A sensor at the rear of a joint has to read the angle of the output at the front. Please design the link between them, which turns with the output and holds a 3 x 2.5 mm disc magnet at its rear end.

Measure from that end, which faces the sensor. At the front, a steel insert in the output has a 6.5 mm bore from 40.1 to 42.9, then a 5.6 mm hole behind it. At the rear, a sealed bearing of 5 x 8 x 2.5 lies from 8.7 to 11.2, in the hollow motor shaft, which turns some 6,000 rpm faster. From 11.2 to 28.8 that shaft's bore is only 6 mm.

The part goes in from the front, after the motor and gears are closed in and before the sensor's board and the rear cover go on. It carries no load, but the magnet must run true and its field must not be disturbed. Grease must not get through to the sensor. We build 5,000 joints a year.

Steel would draw the magnet's field, so the tube is 6061 aluminium, turned from drawn tube and black anodised. The long stem is turned in two lengths, each close to the collet, because it would bend away from the tool.

It has to enter from the front, so every diameter grows forwards: a 4.99 mm journal for the bearing, a 5.4 mm stem, and a 6.46 mm head, 2.8 high, which stops in the insert and leaves 0.04 mm for adhesive. The stem clears the motor shaft's bore by 0.3 mm all round. The journal runs 0.3 mm past the bearing, so the step can't rub on it.

The magnet is bonded into a 3.1 mm pocket, 2.5 deep, flush with the end. The wall round it is 0.95 mm, which the journal's 0.5 mm chamfer thins to 0.45 at the very end. The magnet also closes the tube's 2.5 mm bore, which is open to the outside at the front, against dirt and water; the bearing's seals hold back the grease. The front has a 3 mm hole with a stepped mouth.

The model, in OpenSCAD:

```openscad
// Encoder tube.

$fn = 96;

LENGTH = 60;
PIN_OUT = 3;
FACE_Z = LENGTH - PIN_OUT;
BOND = 0.04;
BEARING_GRIP = 0.008;  // the journal is this much smaller than the bearing's bore, so that it slides in
AIR = 0.3;  // between pieces that pass each other
TUBE_BEARING = [5, 8, 2.5, 6, 6.4];  // MR85 with rubber seals: it centres the encoder tube in the rotor, and keeps the grease from the board
TUBE_JOURNAL_D = TUBE_BEARING[0] - BEARING_GRIP;
INSERT_SUNK = 5;
TUBE_HEAD_D = 6.5;
TUBE_HOLE_D = 3;
TUBE_MOUTH_D = 4.6;
TUBE_MOUTH_DEPTH = 0.4;
TUBE_HEAD_H = 2.8;
TUBE_HOLE_DEPTH = 9;
TUBE_BORE = 2.5;
TUBE_D = 5.4;
EAR_Z = 7.2;
DISC_Z = 17.8;
SENSOR_H = 0.9;
DISC_MAGNET = [3, 2.5];
MAGNET_Z = EAR_Z + SENSOR_H + 1;

// The profile as [radius, z] points, each chamfer as two.
function chamfered(profile) =
    let (n = len(profile), corners = [for (c = profile) [c[0] / 2, c[1]]])
    [for (k = [0 : n - 1])
        let (here = corners[k])
        each len(profile[k]) == 2
            ? [here]
            : [for (other = [corners[(k + n - 1) % n], corners[(k + 1) % n]])
                here + (other - here) * profile[k][2] / norm(other - here)]];

// A turned piece, from its half section of [diameter, z, chamfer] corners.
module turned(profile) {
    rotate_extrude()
        polygon(chamfered(profile));
}

TUBE_L = FACE_Z - INSERT_SUNK - MAGNET_Z;
TUBE_JOURNAL_L = DISC_Z + TUBE_BEARING[2] + AIR - MAGNET_Z;
TUBE = [
    [DISC_MAGNET[0] + 0.1, 0],
    [TUBE_JOURNAL_D, 0, 0.5],
    [TUBE_JOURNAL_D, TUBE_JOURNAL_L],
    [TUBE_D, TUBE_JOURNAL_L],
    [TUBE_D, TUBE_L - TUBE_HEAD_H],
    [TUBE_HEAD_D - BOND, TUBE_L - TUBE_HEAD_H],
    [TUBE_HEAD_D - BOND, TUBE_L, 0.2],
    [TUBE_MOUTH_D, TUBE_L],
    [TUBE_MOUTH_D, TUBE_L - TUBE_MOUTH_DEPTH],
    [TUBE_HOLE_D, TUBE_L - TUBE_MOUTH_DEPTH],
    [TUBE_HOLE_D, TUBE_L - TUBE_HOLE_DEPTH],
    [TUBE_BORE, TUBE_L - TUBE_HOLE_DEPTH],
    [TUBE_BORE, DISC_MAGNET[1]],
    [DISC_MAGNET[0] + 0.1, DISC_MAGNET[1]],
];

turned(TUBE);
```
